Players of a steel-string guitar rest the right forearm on the edge of the lower body for hours. This part replaces that edge with a slope. We need 400 a year.

- The side is 2 mm thick. From 31 to 385 mm along it from the tail seam, it is cut down to 14 mm below the top's face.
- The top's outline draws back from the side by up to 10.5 mm along this stretch, and by nothing at its ends.
- The top is 3 mm thick. A trim strip 2 mm wide and 3 mm high runs round it, its outer face 2 mm inside that outline. Both need a seat here, as no lining runs under the top along this stretch.
- The part closes the body, so its joints must be tight. It is seen and touched, and is sanded and finished with the body.

The slope has to be up to about 12 mm wide, far more than a 2 mm side could give, so the armrest is one solid piece. It is routed from mahogany, with the grain along its chord. That suits the middle, but both ends turn about 60 degrees away from the chord, so the grain runs across them and they break off easily. Until the block is glued to the side and the top, which then back its ends, it is held by its middle and kept in the offcut of its blank.

The outside face follows the side and the inside follows the top's edge. A 45 degree bevel runs between them and narrows to 1.5 mm at both ends, where the two outlines meet.

The block reaches 10 mm in from the top's outline. A ledge 3 mm down carries the trim strip and gives the top a 6 mm glue seat, doing the lining's work. Below the cut edge of the side, a tongue 6 mm high continues behind it. That lines the block up while it is clamped and adds glue area to an edge only 2 mm thick.

The model, in CadQuery:

```python
"""Armrest."""

import math
import cadquery as cq

BODY_L = 494
BODY_DEPTH = 111  # at the tail
TOP_T = 3
SIDE_T = 2
EDGE = 1.5  # chamfer round top and back
CUTAWAY_X = 31.5
TAIL = (8, 258, 258)
WAIST = (166, 325, -56)
LOWER_BOUT = ((0, 0, 0), TAIL, (58, 143, 133), (-16, 124, 208), WAIST)
UPPER_BOUT = ((71, 416, 68), (67, 425, 63), (30, BODY_L - 160, 160), (-CUTAWAY_X, BODY_L, 0))
BASS = (*LOWER_BOUT, *UPPER_BOUT)
BASS_FACE = ((0, 0, 0), TAIL, (31, 151, 149), (43, 147, 138), (21, 154, 160.5), WAIST, *UPPER_BOUT)
ARMREST_FROM, ARMREST_TO = 31, 385  # along the side from the tail seam
ARMREST_DEEP, ARMREST_TONGUE = 14, 6
BEVEL_BLOCK = 10  # the bevel blocks reach this far in under the top
CHORD = -30  # lays the armrest along the grain of its blank


def runs(path):
    """The straights and arcs of an outline: (distance from its start, length, x, y, heading, radius or 0)."""
    rows, s = [], 0
    for (x, y, r), (x1, y1, r1) in zip(path, path[1:]):
        span = math.hypot(x1 - x, y1 - y)
        heading = math.atan2(y1 - y, x1 - x) - math.asin((r1 - r) / span)
        if rows:
            was = rows[-1][4]
            heading = was + math.remainder(heading - was, math.tau)
            rows.append((s, r * (heading - was), x + r * math.sin(was), y - r * math.cos(was), was, r))
            s += rows[-1][1]
        rows.append((s, math.sqrt(span**2 - (r1 - r) ** 2), x + r * math.sin(heading), y - r * math.cos(heading), heading, 0))
        s += rows[-1][1]
    return rows


def length(path):
    return sum(run[1] for run in runs(path))


def station(path, s):
    """A plane across the outline at distance s: x into the body, y up, normal along the outline."""
    start, _, x, y, was, r = [run for run in runs(path) if run[0] <= s][-1]
    heading = was + (s - start) / r if r else was
    along = cq.Vector(math.cos(heading), math.sin(heading), 0)
    inward = cq.Vector(-math.sin(heading), math.cos(heading), 0)
    step = (cq.Vector(-math.sin(was), math.cos(was), 0) - inward) * r if r else along * (s - start)
    return cq.Plane(cq.Vector(x, y, 0) + step, inward, along)


def track(path, inset, start, end):
    """The edges of a stretch of an outline, each as its start, middle and end."""
    marks = [start, *(run[0] for run in runs(path)[1:] if start + 0.01 < run[0] < end - 0.01), end]
    return [
        [station(path, s).toWorldCoords((inset, 0)) for s in (a, (a + b) / 2, b)]
        for a, b in zip(marks, marks[1:])
    ]


def draw(sketch, edges):
    """Carry a sketch on along the edges of a track."""
    for a, m, b in edges:
        straight = (m * 2 - a - b).Length < 1e-6
        sketch = sketch.lineTo(b.x, b.y) if straight else sketch.threePointArc(m, b)
    return sketch


def prism(outer, inner, low, high):
    """The solid between two tracks."""
    back = [edge[::-1] for edge in inner[::-1]]
    first, turn = outer[0][0], back[0][0]
    sketch = draw(cq.Workplane("XY", origin=(0, 0, low)).moveTo(first.x, first.y), outer)
    return draw(sketch.lineTo(turn.x, turn.y), back).close().extrude(high - low)


def wall(path, inset, thick, start, end, low=-BODY_DEPTH - 10, high=0):
    """A strip standing along a stretch of an outline."""
    return prism(track(path, inset, start, end), track(path, inset + thick, start, end), low, high)


def bevel(path, start, end, deep):
    """What the 45 degree edge of the top's face takes away."""
    edges = track(path, EDGE, start, end)
    first = edges[0][0]
    return (
        cq.Workplane(station(path, start))
        .polyline([(EDGE + 1, 1), (EDGE - deep, -deep), (EDGE - deep, 1)])
        .close()
        .sweep(draw(cq.Workplane("XY").moveTo(first.x, first.y), edges), transition="transformed")
    )


ARMREST_END = ARMREST_TO + length(BASS_FACE) - length(BASS)  # along the top's face

# Let into the bass side; its ledge carries the top and its tongue lies inside the side. Solid, without a veneer
armrest = (
    prism(
        track(BASS, 0, ARMREST_FROM, ARMREST_TO),
        track(BASS_FACE, BEVEL_BLOCK, ARMREST_FROM, ARMREST_END),
        -ARMREST_DEEP - ARMREST_TONGUE,
        0,
    )
    .cut(wall(BASS, -1, SIDE_T + 1, ARMREST_FROM - 1, ARMREST_TO + 1, high=-ARMREST_DEEP))
    .cut(wall(BASS_FACE, SIDE_T, BEVEL_BLOCK, ARMREST_FROM - 1, ARMREST_END + 1, -TOP_T, 1))
    .cut(bevel(BASS_FACE, ARMREST_FROM - 1, ARMREST_END + 1, ARMREST_DEEP))
)

result = armrest.mirror("YZ").rotate((0, 0, 0), (0, 0, 1), CHORD)
```
